A marking is wanted for the top of a small black nylon servo case. It goes into a moulded recess with a flat floor of 5.4 × 9.2 mm, corner radius 0.2 mm, 0.3 mm deep, whose walls lean slightly outward. The recess slopes at 11° and is open to fingers, dust and the odd scrape, at 0 to 45 °C. The label is placed last, by hand or with a simple jig, and must not lift at its edges or stand above the rim. It carries no load. We build 100,000 servos a year with one label each.

Polyester film stays flat and does not tear when a finger catches it, so I take self-adhesive PET and cut it on an engraved flexible die, which holds the blank to about 0.1 mm. A steel-rule die will not do: it can stray by 0.25 mm, most of the 0.3 mm that the recess has to spare across the label, and the rule cannot be bent to a 0.2 mm corner. The adhesive saves a gluing step.

The blank is 5.1 × 8.9 mm, which leaves 0.15 mm all round in the recess. That is enough to place it by hand without an edge riding up the wall. At 0.2 mm thick it lies 0.1 mm below the rim, so scrapes meet the case first. The corners have the recess's own 0.2 mm radius; square ones would come closest to the wall and be the first to lift.

CAD program (OpenSCAD, mm):

```openscad
// Label.

$fn = 96;

LABEL_L = 5.1;
LABEL_W = 8.9;
LABEL_T = 0.2;
LABEL_R = 0.2;

module rectangle_rounded(l, w, r) {
    offset(r = r)
        square([l - 2 * r, w - 2 * r], center = true);
}

linear_extrude(height = LABEL_T)
    rectangle_rounded(LABEL_L, LABEL_W, LABEL_R);
```
